Two steel bars, each 15 mm square, lie side by side and must swing 15.5° about an upright axis on their joint line without coming apart. A pair of these pieces, one from below and one from above, holds them. An M6 button-head screw (head Ø10.5 mm) and a nut draw the pair onto a Ø9 mm spacer, 7.5 mm long. Measured from the bars' underside, the lower piece's outer face lies at 0 and the upper one's at 10.5 mm, because a frame slides closely over the bar. The bars will be recessed to suit. Clamping forces bypass the hinge, which sees handling loads, drops and damp. The yearly number is 8,000.

A plain pivot pin on the joint line would have nothing to hold the bars together, so each piece is a shallow cup whose rim hooks into a ring groove shared by both bars. The rim is both the bearing and the tie.

The outer faces are 10.5 mm apart and the spacer takes 7.5 mm, which leaves 1.5 mm for each web. The rim stands 2 mm above the web, so two opposed rims still leave solid bar between their grooves. It is 21 mm outside and 15 mm inside: a 3 mm wall, with room within it for a ring of bar steel round the spacer. The outer edge of the rim is chamfered 0.5 mm to find its groove.

A 6.6 mm hole clears the screw. The shape is all diameters, so it is turned from free-cutting steel 11SMnPb30 and blackened. The same cup serves above and below.

The part in OpenSCAD (millimetres):

```openscad
// Hinge cup.

$fn = 96;

edge = 0.5;

// rims in ring grooves
cup_d = 21;
cup_bore = 15;
cup_web = 1.5;
cup_rim = 2;
cup_hole = 6.6;

module hinge_cup() {
    height = cup_web + cup_rim;

    rotate_extrude()
        polygon([
            [cup_hole / 2, 0],
            [cup_d / 2, 0],
            [cup_d / 2, height - edge],
            [cup_d / 2 - edge, height],
            [cup_bore / 2, height],
            [cup_bore / 2, cup_web],
            [cup_hole / 2, cup_web]
        ]);
}

hinge_cup();
```
